- A 10 kg battery stands on this part, below the deck of a cargo multirotor.
- Distances are from the aircraft's centre, x outward and y across. The battery covers x 330 to 490 and y ±65.
- Six M5 hanger rods end on its top face at (524, ±42), (470, ±76) and (350, ±76), with screws from below.
- A strap 25 wide and 2 thick runs down both sides of the battery at x = 385 and passes underneath.
- Worst load: 460 N downward, at full thrust without cargo.
- The battery warms in use and wants air from below. Rain must not stand under it.
- Make 240 a year.

A flat plate does all of this, so it is laser-cut from 3 mm 6061-T6, deburred and anodised.

It measures 208 x 170, enough to carry all six screw holes with metal outside them. The holes are 5.5 mm, so small errors between the rods don't matter. Two slots, 29 x 4, let the strap through close against the battery's sides, and hold it in place along x.

A 60 x 90 window under the battery lets air in and water out. The plate still carries the load across its 152 mm between rods: 460 x 152 / 8 = 8.7 N m on the 148 mm of width left beside the window gives about 40 MPa. The corners have an 8 mm radius, and the window's 10, so hands and the strap meet no sharp points.

CAD program (FreeCAD, mm):

```python
"""Pack floor."""

import FreeCAD as App
import Part
from FreeCAD import Vector

CLEAR = {3: 3.4, 4: 4.5, 5: 5.5, 6: 6.6, 8: 8.2, 12: 12.5, 16: 17}
DECK_T = 3
PACK_R = 330
PACK_L = 160
PACK_W = 130
RODS = [(x, side * y) for x, y in ((524, 42), (470, 76), (350, 76)) for side in (-1, 1)]
FLOOR_FROM, FLOOR_TO, FLOOR_W = 326, 534, 170
STRAP_R, STRAP_W, STRAP_T = 385, 25, 2
SIDES = (-1, 1)


def rounded_plate(x, y, length, width, radius):
    box = Part.makeBox(length, width, DECK_T, Vector(x - length / 2, y - width / 2, 0))
    corners = [e for e in box.Edges if e.BoundBox.ZLength > DECK_T / 2]
    return box.makeFillet(radius, corners)


def slot(x, y, spacing, width):
    h, r = spacing / 2, width / 2
    a, b = Vector(x - h, y - r, 0), Vector(x + h, y - r, 0)
    c, d = Vector(x + h, y + r, 0), Vector(x - h, y + r, 0)
    wire = Part.Wire([
        Part.LineSegment(a, b).toShape(),
        Part.Arc(b, Vector(x + h + r, y, 0), c).toShape(),
        Part.LineSegment(c, d).toShape(),
        Part.Arc(d, Vector(x - h - r, y, 0), a).toShape(),
    ])
    return Part.Face(wire).extrude(Vector(0, 0, DECK_T))


plate = rounded_plate((FLOOR_FROM + FLOOR_TO) / 2, 0, FLOOR_TO - FLOOR_FROM, FLOOR_W, 8)
cuts = [Part.makeCylinder(CLEAR[5] / 2, DECK_T, Vector(x, y, 0)) for x, y in RODS]
cuts += [slot(STRAP_R, side * (PACK_W + STRAP_T) / 2, STRAP_W, STRAP_T + 2) for side in SIDES]
cuts.append(rounded_plate(PACK_R + PACK_L / 2 + 30, 0, 60, 90, 10))  # cooling window

result = plate.cut(cuts)
Part.show(result)
```
